Design the right outer wall of an insulated laboratory incubator. x is from the middle, y back from the front, z from the floor.

- **Outer face:** x = 330, y = 0 to 650, from the base at z = 83 to the lid at z = 1349.
- **Inside:** 20 mm flanges of neighbours bear on it along the front edge and from z = 343, z = 1193 and y = 520. Foam bonds to it from z = 363 to 1193, as far back as y = 520.
- **Lid screws, ST4.2:** x = 318, y = 40, 325, 610.
- **Back cover screws, ST4.2:** x = 318, z = 120, 470, 820, 1170.
- **Mains switch:** body 21.8 wide, 27.8 high, at y = 80, z = 1285.
- **Thermostat:** spindle at y = 170, z = 1285, M4 screws 14 mm before and behind, 42 mm dial with an index mark above.
- **Electronics** above z = 1213 need vents that keep fingers out.

It carries 665 N, half the loaded cabinet, and may weigh 8 kg. 1000 a year.

A large wall with an 8 kg limit points to thin sheet. I use 1 mm DC01; a second millimetre would add 1.27 × 0.65 × 7.85 = 6.5 kg. The 665 N spread along 650 mm of sheet is only 1 MPa, and the bonded foam stiffens the middle of the wall.

Three 20 mm flanges turn inward. The bottom one stands on the base. The top and rear ones take the lid's and back cover's screws in 3.2 mm pilot holes.

The vents are 20 upright slots, 4 mm wide and 68 mm high, too narrow for a finger. They run from y = 243 to 532, which leaves the front free for the switch and dial. All openings in the outer face lie above the foam, so none can leak while it rises.

The switch has a 22 × 28 mm opening. The dial's index is a 3.2 mm hole 25 mm above the spindle, just outside the dial's 21 mm radius.

The blank is turret punched, bent, and powder coated after welding.

The model, in FreeCAD:

```python
"""Right side."""

import FreeCAD as App
import Part
from FreeCAD import Vector

W, D, H = 660, 650, 1350
T = 1
LIP = 20
OUT = W / 2
TOP = H - T
BASE_Z = 83
SCREW_X = OUT - 12
PILOT, CLEAR = 3.2, 4.5  # pilot holes for ST4.2 tapping screws, clearance holes for the thermostat's M4 screws
VENT, VENT_PITCH, VENT_Y, VENT_Z, VENTS = (4, 68), 15, 530, 1291, 32
LID_SCREWS = [(SCREW_X, y) for y in (40, D / 2, D - 40)]
COVER_SCREWS = [(SCREW_X, z) for z in (120, 470, 820, 1170)]
SWITCH_AT = (80, 1285)
LIMITER_AT = (170, 1285)
LIMITER_SCREW = 14
X, Y, Z = Vector(1, 0, 0), Vector(0, 1, 0), Vector(0, 0, 1)


def drill(points, axis, d, reach=6):
    return [Part.makeCylinder(d / 2, 2 * reach, p - axis * reach, axis) for p in points]


def pierce(points, size, reach=6):
    width, height = size
    return [
        Part.makeBox(2 * reach, width, height, p - Vector(reach, width / 2, height / 2))
        for p in points
    ]


def side(y, z):
    return Vector(OUT, y, z)


def folded(outside, inside, length):
    """Bent sheet: the points run round its outside and its inside, and it reaches along the length vector."""
    outline = outside + inside[::-1] + outside[:1]
    sheet = Part.Face(Part.makePolygon(outline)).extrude(length)
    for corners, radius in ((outside[1:-1], 2 * T), (inside[1:-1], T)):
        middles = [p + length * 0.5 for p in corners]
        bends = [e for e in sheet.Edges if any(e.CenterOfMass.isEqual(m, 0.001) for m in middles)]
        sheet = sheet.makeFillet(radius, bends)
    return sheet


def side_panel(vents):
    wall = folded(
        [Vector(OUT - LIP, 0, BASE_Z), Vector(OUT, 0, BASE_Z),
         Vector(OUT, 0, TOP), Vector(OUT - LIP, 0, TOP)],
        [Vector(OUT - LIP, 0, BASE_Z + T), Vector(OUT - T, 0, BASE_Z + T),
         Vector(OUT - T, 0, TOP - T), Vector(OUT - LIP, 0, TOP - T)],
        Y * (D - 2 * T),
    )
    low = BASE_Z + 2 * T
    back = folded(
        [Vector(OUT, 0, low), Vector(OUT, D, low), Vector(OUT - LIP, D, low)],
        [Vector(OUT - T, 0, low), Vector(OUT - T, D - T, low), Vector(OUT - LIP, D - T, low)],
        Z * (TOP - 2 * T - low),
    )
    holes = pierce([side(VENT_Y - k * VENT_PITCH, VENT_Z) for k in range(vents)], VENT)
    holes += drill([Vector(x, y, TOP) for x, y in LID_SCREWS], Z, PILOT)
    holes += drill([Vector(x, D, z) for x, z in COVER_SCREWS], Y, PILOT)
    return wall.fuse(back).removeSplitter().cut(holes)


y, z = LIMITER_AT
holes = pierce([side(*SWITCH_AT)], (22, 28))
holes += drill([side(y, z)], X, 11)
holes += drill([side(y - LIMITER_SCREW, z), side(y + LIMITER_SCREW, z)], X, CLEAR)
holes += drill([side(y, z + 25)], X, PILOT)  # the dial's index

result = side_panel(VENTS - 12).cut(holes)
Part.show(result)
```
